- Pivot pin for the levers, links and rollers that open the safety shutters of a switchgear panel. One more guides a door stay.
- Datum: the face of the steel part that carries it. That part is 2 to 5 mm thick and has a Ø8 hole. The thickest lies against a wall, so nothing may stand out behind it.
- The moving part is 5 mm thick with a Ø10 bore, or a slot about as wide. Its near face runs 31 mm from the datum. It needs about 0.2 mm of end play and must come off for service.
- The nearest neighbour beyond is 46 mm from the datum.
- Motion: slow swings of up to 32°, by hand.
- Worst load, at a lever's pivot: with the lever tilted 14° on the truck's 35° ramp, 62 N at its end gives 228 N, and the ramp adds 203 N at right angles. Together that is about 305 N. The ramp bears on a roller 51.5 mm from the datum, and the lever's end is loaded 25.5 mm from it. So the root is bent by 290 × 51.5 − 62 × 25.5 ≈ 13,350 N·mm one way and 203 × 51.5 ≈ 10,450 N·mm the other, together about 17,000 N·mm.
- Nine per panel, 2700 a year, in damp air.

The moving part runs 31 mm off its carrier, so this is a short cantilever that must be fixed firmly at its root. I turn it in one piece from S235, which welds well, and have it zinc plated.

A spigot of Ø7.9 × 5 mm enters the Ø8 hole and is welded from behind. It ends flush in a 5 mm plate, so against the wall there is no room for that weld's bead. Nor could the spigot take all the bending alone at a lever's pivot: it would see 17,000 / 48.4 ≈ 351 MPa, half as much again as the yield stress of 235 MPa. There the stud is welded from the front instead, with a 3 mm fillet all round the foot of the Ø16 body, which sees only 17,000 / 402 ≈ 42 MPa. Either weld, front or back, burns off the zinc round it, so it is cleaned and gets zinc-rich paint against the damp.

The body is Ø16 and 31 mm long. One end stands square on the carrier and the other is the shoulder on which the lever, link or roller runs.

The journal is Ø9.9 for the Ø10 bore. After 5.2 mm comes a groove, Ø8 and 1.05 mm wide, for an E-clip: that gives the 0.2 mm of end play, and the clip pulls off for service. The tip ends 39.25 mm from the carrier, well inside the 46 mm.

The model, in CadQuery:

```python
"""Long stud. At a lever's pivot a 3 mm fillet weld round the body's foot holds it; elsewhere its spigot is welded from behind."""

import cadquery as cq

LEVER_THICK = 5
STUDS = {"Short stud": 3, "Middle stud": 13, "Long stud": 31}  # how far each holds its lever, link or roller off
STUD_SPIGOT, STUD_D, STUD_BODY, END_PLAY = 8, 10, 16, 0.2
E_CLIP = {8: (16, 1), 9: (18.5, 1.1)}
EDGE = 0.5


def turned(profile):
    """Revolves a profile of (radius, z) about z."""
    return cq.Workplane("XZ").polyline(profile).close().revolve(360, (0, 0), (0, 1))


def stud_groove(reach):
    start = reach + LEVER_THICK + END_PLAY
    return start, start + E_CLIP[8][1] + 0.05


def shank(d, length):
    return [(0, -length), (d / 2 - 0.5, -length), (d / 2, 0.5 - length), (d / 2, 0)]


reach = STUDS["Long stud"]

spigot, journal, body, (groove, past) = STUD_SPIGOT / 2 - 0.05, STUD_D / 2 - 0.05, STUD_BODY / 2, stud_groove(reach)
pin = turned([*shank(2 * spigot, LEVER_THICK), (body, 0), (body, reach), (journal, reach), (journal, groove), (4, groove), (4, past), (journal, past),
              (journal, past + 2 - EDGE), (journal - EDGE, past + 2), (0, past + 2)])

result = pin
```
